- Purpose: to show at a glance, on the face of an auxiliary switch, whether the contactor is open or closed.
- It rides on a round peg of the switch's slider, 5 in diameter at its root and tapered to 4.9 where the flag sits, and moves 12 forward when the contactor closes.
- It runs in a round recess in the case, 50 in diameter and 5 deep. With the contactor open, the peg stands 8 behind the recess's centre and 2 below it.
- The peg ends 1 below the case's face. Nothing may stand out over that face.
- The peg comes through a slot in the recess's floor. Contacts at 120 V lie behind it.
- The only load is its own weight and the jolt of 200,000 operations.
- We need 800 a year.

The eye has to see a change of place, so the flag should fill one side of the recess and then the other. It is 28 long in the direction of travel. With 12 of movement it sweeps 40 of the 50 mm, and its nearest corner stays about 2 from the recess's wall.

It is a four-cornered plate, routed from 3.2 mm glass-polyester sheet. The laminate insulates, which matters beside a slot with live contacts behind it. Routing needs no mould, and 800 small flags wouldn't repay one.

The thickness divides the 5 mm recess: 1 stays free under the case's face, and 0.8 over the floor, so the flag doesn't rub.

A 5 mm hole fits the slider's peg, to which the flag is glued; the glue also keeps it from turning. Its corners are rounded to 2. At about 3 g it adds little to the jolt on the peg.

CAD program (OpenSCAD, mm):

```openscad
// Interlock flag. It stands to the front while the contactor is closed.
// It is drawn with the contactor open: x runs out toward the case's face, y to the rear and z up; the recess's centre lies at y = -30, z = 2.

$fn = 96;
eps = 0.01;

BOARD = 3.2;  // glass-polyester barrier sheet
AUX_FLAG = [[-39, 8], [-20, 20], [-10, 0], [-33, -17]];
AUX_FLAG_R = 2;
AUX_FACE = 17.5;
SLIDER_PEG_Y = -22;
SLIDER_PEG_D = 5;
FLAG_X = [AUX_FACE - 1 - BOARD, AUX_FACE - 1];

// A flat face through convex corners [u, v], all rounded to the radius.
module outline(corners, radius) {
    offset(r = radius) offset(delta = -radius) polygon(corners);
}

// Extrudes a sketch in y, z from x[0] to x[1].
module along_x(x) {
    translate([x[0], 0, 0])
        rotate([90, 0, 90])
            linear_extrude(height = x[1] - x[0])
                children();
}

difference() {
    along_x(FLAG_X) outline(AUX_FLAG, AUX_FLAG_R);

    along_x([FLAG_X[0] - eps, FLAG_X[1] + eps])
        translate([SLIDER_PEG_Y, 0]) circle(d = SLIDER_PEG_D);
}
```
